This arm swings a packing robot's rods and must be light, since it reverses several times a second. Take the shoulder axis as z, the arm's length as x and its middle plane as z = 0. At z = 50 it meets a shaft end with an 80 mm pilot, eight M10 threads and an 8 mm dowel, equally spaced on a 58 mm circle. At x = 425 two rod pins screw in from opposite sides, seating at z = ±68; each has a 16 mm pilot and an M12 thread. A cap with an 88 mm spigot, 8 mm long, and a central M16 screw closes the hub at z = -52. A 6 mm calibration pin parallel to z, at x = 94, y = 49, must rest on the arm at zero. Peak torque is 670 N m either way, in washdown. Yearly need: 1200.

Low inertia with 670 N m at the root calls for a closed hollow section, so I sand cast it in A356 over one core. The walls are 5 mm. The section tapers from 93 mm high near the hub to 55 mm near the elbow, as the bending moment falls; stress at the root stays under 20 MPa.

The hub is 113 mm across and open on the cap's side, so the M10 screws go in from there through a 20 mm floor. A post in its middle takes the cap's M16 thread. A solid crossbar carries both rod pins. Two 30 mm side openings near the elbow reach the far end of the cavity and are plugged later.

A round pad on top is machined to meet the calibration pin, and a flat on the hub carries a zero notch. Two pads on top have M6 threads. Drawn 9 mm deep, they end 0.2 and 0.5 mm short of the cavity, and the drill's point breaks through that skin, so each is kept shut in washdown by a screw on a seal washer. Chills at these pads and on the hub's rim help those places freeze soundly. The elbow, solid from x = 383 to 440 and nearly 50 mm thick, freezes last and needs a riser of its own, or the rod pins' threads are cut in porous metal. The arm is painted.

The part in CadQuery (millimetres):

```python
"""Upper arm."""

import math
import cadquery as cq

# Holes are (plane, spots, d, depth, kind); kind: through, tap, tap through, ream, bore, flat


def polar(r, angle, centre=(0, 0)):
    return centre[0] + r * math.cos(math.radians(angle)), centre[1] + r * math.sin(math.radians(angle))


def circle_of(count, diameter, start=0, centre=(0, 0)):
    return [polar(diameter / 2, start + 360 * k / count, centre) for k in range(count)]


def above(z):
    return cq.Plane((0, 0, z), (1, 0, 0), (0, 0, 1))


def below(z):
    """A face that looks down; its y runs the other way."""
    return cq.Plane((0, 0, z), (1, 0, 0), (0, 0, -1))


def offset(plane, distance):
    return cq.Plane(plane.origin + plane.zDir * distance, plane.xDir, plane.zDir)


def under(spots):
    return [(x, -y) for x, y in spots]


PITCH = {3: 0.5, 4: 0.7, 5: 0.8, 6: 1, 8: 1.25, 10: 1.5, 12: 1.75, 16: 2, 20: 2.5}
CLEAR = {3: 3.4, 4: 4.5, 5: 5.5, 6: 6.6, 8: 9, 10: 11, 16: 17.5}
LEAD = 0.5  # lead-in on shafts and bores
DRAFT = math.tan(math.radians(1.5))
BLEND = 3  # inside corners of castings
MARK = 3.2  # width of the notches that face each other at each axis's zero
SHOULDER = (350, -265)  # the shoulder axis: out from the robot's centre line, down from its mounting face
ARM = 425
HALF_PAIR = 95  # rods 190 apart
ARM_ZERO = 10
ARM_FACE = 50
HUB_SCREWS = circle_of(9, 58)[1:]
HUB_DOWEL = circle_of(9, 58)[:1]
GAUGE_BOSS, GAUGE_PIN = (451, -233), 6  # the calibration pin's place, measured as SHOULDER is; the pin's diameter
ARM_SECTIONS = [(20, -45, 48, 38, 16), (398, -19, 36, 34, 12), (424, -16, 29, 33, 11), (440, -7, 12, 30, 6)]  # x, bottom, top, half width, cut corner
ARM_WALL, HUB_RADIUS, HUB_END, HUB_PILOT, HUB_FLOOR, HUB_POST = 5, 56, -52, 54, 30, -42
ARM_PLUG, ARM_PADS = (335, 8), [(215, 45), (250, 44)]
ARM_SPOTS, SPOT_FACE = [(140, 4), (372, 8)], 38.5  # two cast locating pads on the shaft's side, +z
gauge = cq.Location((0, 0, 0), (0, 0, 1), ARM_ZERO) * cq.Location((GAUGE_BOSS[0] - SHOULDER[0], GAUGE_BOSS[1] - SHOULDER[1], 0))
GAUGE_PAD = (gauge.toTuple()[0][0], gauge.toTuple()[0][1] - GAUGE_PIN / 2)
MARK_FLAT, MARK_FOOT = 54, 30  # the square face on the hub that carries the zero notch
MARK_LENGTH = 6
PIN_SEAT = 27  # from a boss's face to the centre of its joint
BAR_END, BAR_RADIUS = HALF_PAIR - PIN_SEAT, 17
PLUG_FACE = 35


def corners_of(points, inset=0):
    """The corners (x, y, radius) of an anticlockwise convex outline, moved inward."""
    out = []
    for before, here, after in zip(points[-1:] + points[:-1], points, points[1:] + points[:1]):
        p = cq.Vector(*here[:2])
        a, b = (p - cq.Vector(*before[:2])).normalized(), (cq.Vector(*after[:2]) - p).normalized()
        p += cq.Vector(-a.y - b.y, a.x + b.x) * (inset / (1 + a.dot(b)))
        out.append((p.x, p.y, here[2] and here[2] - inset))
    return out


def rounded(workplane, points, inset=0):
    """The outline as a wire; its first corner is sharp."""
    points = corners_of(points, inset)
    outline = workplane.moveTo(*points[0][:2])
    for before, (x, y, r), after in zip(points, points[1:], points[2:] + points[:1]):
        if not r:
            outline = outline.lineTo(x, y)
            continue
        p = cq.Vector(x, y)
        a, b = (cq.Vector(*before[:2]) - p).normalized(), (cq.Vector(*after[:2]) - p).normalized()
        half = math.acos(a.dot(b)) / 2
        start, end = p + a * (r / math.tan(half)), p + b * (r / math.tan(half))
        middle = p + (a + b).normalized() * (r / math.sin(half) - r)
        outline = outline.lineTo(start.x, start.y).threePointArc((middle.x, middle.y), (end.x, end.y))
    return outline.close().val()


def turned(points, x=0):
    """A profile of (radius, z) turned about the upright axis at x."""
    return cq.Workplane("XZ", origin=(x, 0, 0)).polyline(points).close().revolve(360, (0, 0, 0), (0, 1, 0))


def drilled(plane, spots, d, depth, kind):
    """What drills, taps, reamers and boring bars take out. Threads stand at their major diameter."""
    r, point = d / 2, math.tan(math.radians(20))
    if kind in ("bore", "ream"):
        shape = [(0, 0), (r + LEAD, 0), (r, -LEAD), (r, -depth)]
    else:
        shape = [(0, 0), (r, 0), (r, -depth)]
    if kind in ("tap", "ream"):
        if kind == "tap":
            core, core_depth = r - PITCH[d] / 2, depth + 2 * PITCH[d]
        else:
            core, core_depth = r - 0.1, depth + 1.5
        shape += [(core, -depth), (core, -core_depth), (0, -core_depth - core * point)]
    else:
        shape += [(0, -depth)]
    tool = turned(shape).val()
    return cq.Workplane(plane).pushPoints(spots).eachpoint(lambda spot: tool.moved(spot), True)


def arm_section(x, bottom, top, half, cut, wall=0):
    crown = DRAFT * (half - cut)
    side = [(bottom, 0, 0), (bottom + crown, -half + cut, 10), (bottom + cut * 0.8, -half, 8), (top - cut * 0.8, -half, 8), (top - crown, -half + cut, 10), (top, 0, 0)]
    small = min(1, cut / 12)
    points = [(y, z, r * small) for y, z, r in side + [(y, -z, r) for y, z, r in side[-2:0:-1]]]
    return rounded(cq.Workplane("YZ", origin=(x, 0, 0)), points, wall)


def pin_holes(plane, spot):
    return (plane, [spot], 16, 5.5, "bore"), (offset(plane, -5.5), [spot], 12, 21.5, "tap")


def plug_holes(plane, spot):
    return (offset(plane, 1), [spot], 34, 3, "flat"), (offset(plane, -2), [spot], 30, 6, "bore")


ARM_GEAR_SIDE = ((above(HUB_PILOT), [(0, 0)], 80, HUB_PILOT - ARM_FACE, "bore"), (above(ARM_FACE), HUB_SCREWS, CLEAR[10], ARM_FACE - HUB_FLOOR, "through"),
                 (above(ARM_FACE), HUB_DOWEL, 8.02, 11, "ream"), *pin_holes(above(BAR_END), (ARM, 0)), *plug_holes(above(PLUG_FACE), ARM_PLUG))
ARM_CAP_SIDE = ((below(HUB_END), [(0, 0)], 88, 9, "bore"), (below(HUB_FLOOR - 3), HUB_SCREWS, 18, 3, "flat"), (below(HUB_POST), [(0, 0)], 16, 20, "tap"),
                *pin_holes(below(-BAR_END), (ARM, 0)), *plug_holes(below(-PLUG_FACE), under([ARM_PLUG])[0]))
ARM_TOP_SIDE = tuple((cq.Plane((x, y, 0), (1, 0, 0), (0, 1, 0)), [(0, 0)], 6, 9, "tap through") for x, y in ARM_PADS)


def arm_skin():
    shaft = cq.Solid.makeLoft([arm_section(*row) for row in ARM_SECTIONS], True)
    hub = turned([(0, HUB_END), (HUB_RADIUS - 3, HUB_END), (HUB_RADIUS - 1, HUB_END + 6), (HUB_RADIUS + 0.5, 0), (HUB_RADIUS - 0.6, 41), (HUB_RADIUS - 6, HUB_PILOT), (0, HUB_PILOT)])
    # the seam where the shaft runs into the hub
    seam = cq.selectors.BoxSelector((25, -52, -40), (60, 52, 40), boundingbox=True)
    skin = cq.Workplane(obj=shaft).union(hub).edges(seam).fillet(BLEND)
    bar = [(0, BAR_END), (BAR_RADIUS, BAR_END), (BAR_RADIUS + 0.6, 48), (BAR_RADIUS + 1.8, 40), (BAR_RADIUS + 4.5, 33), (BAR_RADIUS + 5.5, 0)]
    skin = skin.union(turned(bar + [(r, -z) for r, z in bar[-2::-1]], ARM))
    for x, y in [*ARM_PADS, GAUGE_PAD]:
        skin = skin.union(cq.Workplane(obj=cq.Solid.makeCone(11, 8, 6, cq.Vector(x, y - 6, 0), cq.Vector(0, 1, 0))))
    for (x, y), drop in zip(ARM_SPOTS, (0, 2.5)):
        skin = skin.union(cq.Workplane(obj=cq.Solid.makeCone(6 + 0.6 * 3, 6, 3, cq.Vector(x, y, SPOT_FACE - drop - 3), cq.Vector(0, 0, 1))))
    return skin


def arm_room():
    first, last = ARM_SECTIONS[:2]
    sections = [arm_section(*(a + (b - a) * share for a, b in zip(first, last)), ARM_WALL) for share in (0.03, 0.96)]
    web = cq.Workplane("XY", origin=(0, 0, HUB_FLOOR - 2)).circle(HUB_RADIUS - 8).extrude(12)
    hub = turned([(0, HUB_END), (42, HUB_END), (42, HUB_END + 10), (47, HUB_END + 16), (47, HUB_FLOOR - 8), (42, HUB_FLOOR - 2), (17, HUB_FLOOR - 2), (14, HUB_POST), (0, HUB_POST)])
    return cq.Workplane(obj=cq.Solid.makeLoft(sections, True)).cut(web).union(hub)


def make_upper_arm():
    flat = cq.Workplane("XY", origin=(-1.5 * MARK_FLAT, 0, MARK_FOOT)).box(MARK_FLAT, 40, HUB_PILOT, centered=(True, True, False))
    notch = cq.Workplane("XY", origin=(-MARK_FLAT - MARK_LENGTH / 2, 0, MARK_FOOT)).slot2D(MARK_LENGTH + MARK, MARK).extrude(HUB_PILOT - MARK_FOOT)
    arm = arm_skin().cut(arm_room()).cut(flat).cut(notch)
    for holes in (*ARM_GEAR_SIDE, *ARM_CAP_SIDE, *ARM_TOP_SIDE):
        arm = arm.cut(drilled(*holes))
    return arm


result = make_upper_arm()
```
